On the elbow of a robot a wire feeder of about 6 kg rides on a tray, which sees up to three times that weight as the arm moves. With x forward and y toward the feed motor, from a datum on the tray's top, two brackets carry it from below by M6 screws at x 24 and 76, y −42 and 50; the feeder stands on it with M6 screws at (−75, 73), (−75, 38), (−37, −52) and (−8, −52), a gas valve with M4 at (40, −20) and (60, −20), and a cable strip hangs under it with M6 at x −110, y −68 and −20. A 14.5 mm welding cable runs along y −69 and must be tied down near x −62 and 104; 1,500 trays a year.

Every gram here is lifted by the shoulder, so the tray is 5 mm aluminium sheet, 5052-H32, which bends without cracking and weighs about 0.75 kg.

The feeder's screws all lie behind the brackets. If the whole 180 N acted at the rearmost, 99 mm back, the bending would be 17.8 N m. Across the 177 mm width, less two holes, that gives about 26 MPa, far below yield. The edge on the motor side is also bent down into a lip, 23 mm below the underside, which stiffens the tray in just this direction. The bend has an 8 mm inner radius.

The flat part is 270 mm long, from x −120 to 150, and holds the cable strip's screws at the back and the front tie. Two 8 × 5 mm slots at y −59 lie just inside the cable, so each tie passes through a slot and round the tray's edge. All holes are cut by laser with the outline, and the tray is painted.

The brackets' screws are drawn too short, at 16 mm. Past 5 mm of tray and 3 mm of bracket they have 8 mm left, so they end flush with an 8 mm lock nut and may not fill its locking ring. They must be M6 × 20, which stand 4 mm out of the nut.

The part in CadQuery (millimetres):

```python
"""Feeder tray. Its underside lies on z = 0, so the datum on its top is at z = 5."""

import cadquery as cq

CLEAR = {4: 4.5, 6: 6.6}  # ISO 273
WIDE_BEND = 8  # inner radius in 5 mm of strong sheet
WIRE_LINE = (-20, 96)
TRAY, TRAY_LIP, TRAY_SHEET = (-120, -78, 150, 99), 15, 5
RISERS_Y = (-66, 26)
RISER_HEAD_SCREWS = [(x, y + 24) for x in (24, 76) for y in RISERS_Y]
FEEDER_SCREWS = [(-75, 73), (-75, 38), (-37, -52), (-8, -52)]
SUPPORT_Y = -44
SUPPORT_SCREWS = [(-110, SUPPORT_Y + y) for y in (-24, 24)]
TRAY_LANE, TRAY_TIES_X, TIE_SLOT = -69, (-62, 104), (8, 5)  # two ties hold the cable on the tray, each through a slot and round the edge
VALVE_SCREWS = [(50 + x, WIRE_LINE[0]) for x in (-10, 10)]

x0, y0, x1, y1 = TRAY
outer = WIDE_BEND + TRAY_SHEET

tray = (
    cq.Workplane("YZ", origin=(x0, 0, 0))
    .moveTo(y0, 0)
    .lineTo(y1, 0)
    .tangentArcPoint((y1 + WIDE_BEND, -WIDE_BEND), relative=False)
    .lineTo(y1 + WIDE_BEND, -WIDE_BEND - TRAY_LIP)
    .lineTo(y1 + outer, -WIDE_BEND - TRAY_LIP)
    .lineTo(y1 + outer, -WIDE_BEND)
    .tangentArcPoint((y1, TRAY_SHEET), relative=False)
    .lineTo(y0, TRAY_SHEET)
    .close()
    .extrude(x1 - x0)
    .edges("(|Z and <Y) or (|Y and <Z)")
    .fillet(6)
)

tray = (
    tray.faces(">Z")
    .workplane(origin=(0, 0, TRAY_SHEET))
    .pushPoints(RISER_HEAD_SCREWS + FEEDER_SCREWS + SUPPORT_SCREWS)
    .hole(CLEAR[6])
    .pushPoints(VALVE_SCREWS)
    .hole(CLEAR[4])
)

tie_slots = (
    cq.Workplane("XY")
    .pushPoints([(x, TRAY_LANE + 10) for x in TRAY_TIES_X])
    .rect(*TIE_SLOT)
    .extrude(TRAY_SHEET)
    .edges("|Z")
    .fillet(2)
)

result = tray.cut(tie_slots)
```
